Design the corner post for the lower case of a period shop counter. Two go in each counter, so 60 a year. It stands in view, holds one edge of a window and carries up to 350 N from above.

Datum: foot, middle of the width, outer face. "Pane side" is the side towards the window.
- A ledge lies below and a frame above, 494 mm apart. Each has two 10 mm dowels standing out 20 mm, 30 mm behind the outer face, at 14 mm towards the pane side and 24 mm away from it.
- The pane is 6 mm thick, its front 13 mm behind the outer face, on 2 mm tape. It needs 8 mm of cover and 2 mm of room. A removable strip, 10 thick, fills the space behind it. Two 3 x 25 wood screws hold it, 33 mm behind the outer face, 97 and 397 mm above the foot.
- Ornaments 36 mm wide cover the outer face from foot to head, centred 7 mm towards the pane side. Their backs lie 4 mm below the face.
- The inner face, 43 mm behind the outer, is a stop for a sliding door on the post at the counter's back. On the one at the front, the 43 mm side of a pilaster is glued to it, flush with the post's free edge.

The free outer corner is brushed by people passing.

The load is small: 350 N on some 2700 mm² is 0.13 MPa. The joints therefore set the section, which is 76 x 43 mm in mahogany, 494 long. It is sawn, routed and drilled.

On the pane side a rebate 10 mm wide starts 11 mm behind the face. It takes tape, glass and strip in turn. Two 2.1 mm pilot holes in it, 300 mm apart, let the strip be screwed on and taken off when a pane breaks.

A trench 36.2 wide and 4 deep runs the full height of the outer face. It lines up the ornaments and hides their glue lines.

The exposed corner has a 16 mm chamfer, stopped short of both ends so that the post stays square at its joints. The stops are 20 mm curves, as a cutter leaves them. About 11 mm of flat face remains between chamfer and trench.

Each end has two dowel holes, 21 deep; a pair keeps the post from turning.

The model, in FreeCAD:

```python
"""Post left.

The foot is at z = 0 and the middle of the width at x = 0, with the pane side towards -x.
y runs inward from the counter's outline, so the outer face is at y = 72.
"""

import FreeCAD as App
import Part
from FreeCAD import Vector

FIT = 0.2
DOWEL = (10, 40)  # stock beech dowels
BEAD_SCREW = (3, 25)
GLASS_GROOVE = 10
BED = 2  # cork tape or sealant between glass and wood
DECK_Z = 163
POST_IN = 72
POST_W = 76
POST_T = 43
FRAME_Z = 657
POST_H = FRAME_Z - DECK_Z
CHAMFER, CHAMFER_Z, CHAMFER_R = 16, (82, 372), 20
TRIM_W = 36
TRIM_OFF = 7
TRENCH = 4  # housing for foot bracket, facing and corbel
PEG_IN = 102
POST_PEGS = (14, 52)
PANE_IN = 85
BEAD_SCREW_IN = 105
POST_BEAD_SCREWS = (-150, 150)
REBATE_IN = PANE_IN - BED
UP = Vector(0, 0, 1)


def pilots(mouths, direction, screw, passed):
    """Holes for the part of a screw that is left when it has passed through the other pieces."""
    radius = round(0.7 * screw[0], 1) / 2
    return [Part.makeCylinder(radius, screw[1] - passed + 3.5, mouth, direction) for mouth in mouths]


post = Part.makeBox(POST_W, POST_T, POST_H, Vector(-POST_W / 2, POST_IN, 0))
trench = Part.makeBox(TRIM_W + FIT, TRENCH, POST_H, Vector(-TRIM_OFF - (TRIM_W + FIT) / 2, POST_IN, 0))
# rebate for pane and bead
rebate = Part.makeBox(2 * GLASS_GROOVE, POST_T, POST_H, Vector(-POST_W / 2 - GLASS_GROOVE, REBATE_IN, 0))
post = post.cut(trench).cut(rebate)

post = post.cut(pilots(
    [Vector(GLASS_GROOVE - POST_W / 2, BEAD_SCREW_IN, POST_H / 2 + z) for z in POST_BEAD_SCREWS],
    Vector(1, 0, 0),
    BEAD_SCREW, GLASS_GROOVE,
))

# stopped chamfer
across = Vector(1, 1, 0).normalize()
outward = Vector(1, -1, 0).normalize()
chamfer_origin = Vector(POST_W / 2 - CHAMFER / 2, POST_IN + CHAMFER / 2, 0) - across * CHAMFER


def chamfer_point(out, z):
    return chamfer_origin + outward * out + UP * z


foot_in = chamfer_point(0, CHAMFER_Z[0])
head_in = chamfer_point(0, CHAMFER_Z[1])
head_end = chamfer_point(CHAMFER_R, CHAMFER_Z[1] + CHAMFER_R)
head_out = chamfer_point(2 * CHAMFER_R, CHAMFER_Z[1])
foot_out = chamfer_point(2 * CHAMFER_R, CHAMFER_Z[0])
foot_end = chamfer_point(CHAMFER_R, CHAMFER_Z[0] - CHAMFER_R)
slot = Part.Wire([
    Part.LineSegment(foot_in, head_in).toShape(),
    Part.Arc(head_in, head_end, head_out).toShape(),
    Part.LineSegment(head_out, foot_out).toShape(),
    Part.Arc(foot_out, foot_end, foot_in).toShape(),
])
post = post.cut(Part.Face(slot).extrude(across * (2 * CHAMFER)))

peg_points = [Vector(POST_W / 2 - e, PEG_IN, 0) for e in POST_PEGS]
peg_depth = DOWEL[1] / 2 + 1
foot_pegs = [Part.makeCylinder(DOWEL[0] / 2, peg_depth, point) for point in peg_points]
head_pegs = [peg.translated(Vector(0, 0, POST_H - peg_depth)) for peg in foot_pegs]

result = post.cut(foot_pegs + head_pegs)
Part.show(result)
```
